Two small proximity sensors tell a turning water cannon where its travel ends. They need a holder that turns with it; 40 a year.

Datum: midway between the sensors, which stand upright 58 mm apart along a fore-and-aft line, tips down. Each has a smooth stem 28 mm long, then 26 mm of M5 x 0.5 thread, and is set in height to leave 1 mm over the screw heads that it detects. One lock nut goes on top of each.

The holder mounts on an upright bracket wall, 5 mm thick, whose face lies 20 mm to the left of the sensor line. This face is flat from 51 mm behind the datum to 2 mm ahead of it, where the wall ends. A round housing comes within 31 mm of the wall. There is spray and shaking, and the sensors weigh 7 g each.

The bracket ends just ahead of the midpoint, so the front sensor has to hang past it. A solid bar does that without bending or trembling, which matters when the sensing gap is 1 mm.

I saw it from 6061-T6 flat bar, 30 x 20 mm and 86 long, then drill, tap and anodise it. The 30 mm width leaves 1 mm to the round housing. The 20 mm height fits on the sensors' 26 mm of thread and leaves room for the lock nut.

Two upright M5 x 0.5 threads take the sensors, 20 mm from the wall, so each can be screwed up or down to set its gap. The front one is 7 mm from the bar's end.

Two M6 threads, 13 mm deep and 30 mm apart, face the wall. Both lie behind its front edge, and the front 34 mm of the bar stands free.

The model, in FreeCAD:

```python
"""Sensor block. The origin is the bar's centre, 5 mm to the left of the midpoint between the sensors and 7 mm behind it. x: right, y: forward, z: up."""

import FreeCAD as App
import Part
from FreeCAD import Vector

PITCH = {3: 0.5, 4: 0.7, 5: 0.8, 6: 1.0, 8: 1.25, 10: 1.5}
DOWN = Vector(0, 0, -1)
RIGHT = Vector(1, 0, 0)
PAN_Y = 630
BRACKET_X = -83
BRACKET_T = 5
SENSOR_BLOCK, SENSOR_BLOCK_AT, SENSOR_BLOCK_SCREWS, PAN_SENSORS = (30, 86, 20), (623, 440), (590, 620), [(-58, PAN_Y - 29), (-58, PAN_Y + 29)]


def drill(shape, points, d, depth, way=DOWN):
    for p in points:
        shape = shape.cut(Part.makeCylinder(d / 2, depth, p, way))
    return shape


def cone(shape, points, d, depth, way):
    for p in points:
        shape = shape.cut(Part.makeCone(d / 2, 0, depth, p, way))
    return shape


def drill_blind(shape, points, d, depth, way=DOWN):
    """A hole that ends in the drill's point."""
    shape = drill(shape, points, d, depth, way)
    return cone(shape, [p + way * depth for p in points], d, 0.3 * d, way)


def tap_blind(shape, points, size, depth, way=DOWN):
    """A thread, with three pitches of core hole and the drill's point behind it."""
    core, drilled = round(size - PITCH[size] + 0.01, 1), depth + 3 * PITCH[size]
    shape = drill(shape, points, size, depth, way)
    return drill_blind(shape, points, core, drilled, way)


SENSOR_BLOCK_X = BRACKET_X + BRACKET_T + SENSOR_BLOCK[0] / 2

holder = Part.makeBox(*SENSOR_BLOCK, Vector(*SENSOR_BLOCK) * -0.5)
holder = tap_blind(holder, [Vector(-SENSOR_BLOCK[0] / 2, y - SENSOR_BLOCK_AT[0], 0) for y in SENSOR_BLOCK_SCREWS], 6, 13, RIGHT)
holder = drill(holder, [Vector(x - SENSOR_BLOCK_X, y - SENSOR_BLOCK_AT[0], SENSOR_BLOCK[2] / 2) for x, y in PAN_SENSORS], 5, SENSOR_BLOCK[2])

result = holder
Part.show(result)
```
